This plate is the foot of a welded robot pedestal and is bolted down on a steel platform.

- Four legs of 80 mm square mild steel tube stand on it, centred at (±160, ±160) mm from its middle. They are welded shut at both ends, and this plate closes the lower ones.
- The platform has eight holes for M12 bolts, on a 230 mm grid round the middle: (±230, ±230), (±230, 0) and (0, ±230). The bolts go in from above with 24 mm washers.
- When the robot hits an end stop, the pedestal tilts with 3.6 kN·m. The hardest-pulled bolt then takes about 2 kN.
- The platform leaves 1,000 mm square for it.
- Needed: 200 a year.

The legs are welded on, so the plate is S235, cut by laser. I make it 550 mm square, which leaves 45 mm from the bolts' centres to the edge. The corner bolts sit 30 mm outside the legs' faces, so a washer clears the leg by 18 mm.

The bolts at mid-side bend the plate most, because they lie between two legs whose inner faces are 240 mm apart. With 2 kN the moment is 2,000 × 240 / 4 = 120 N·m. The strip outside those inner faces is 155 mm wide, and at 12.7 mm thickness, less the bolt's hole, it sees about 32 MPa.

Under the middle of each leg there is one more hole, so that hot air can escape while the tube is welded shut. These four have the bolts' 13.5 mm, so all twelve holes are alike.

The model, in CadQuery:

```python
"""Sole plate."""

import cadquery as cq

CLEARANCE = {3: 3.4, 4: 4.5, 5: 5.5, 6: 6.6, 8: 9, 10: 11, 12: 13.5}
PEDESTAL, SOLE, PLATE_T = 400, 550, 12.7
LEG = 80
SOLE_BOLTS = 230


def corners(x, y):
    return [(x, y), (-x, y), (-x, -y), (x, -y)]


SOLE_POINTS = [(x * SOLE_BOLTS, y * SOLE_BOLTS) for x in (-1, 0, 1) for y in (-1, 0, 1) if x or y]

LEGS = corners(*[(PEDESTAL - LEG) / 2] * 2)

result = (
    cq.Workplane("XY")
    .rect(SOLE, SOLE)
    .extrude(PLATE_T)
    .edges("|Z")
    .fillet(6)
    .faces(">Z")
    .workplane(origin=(0, 0, PLATE_T))
    .pushPoints(SOLE_POINTS + LEGS)
    .hole(CLEARANCE[12])
)
```
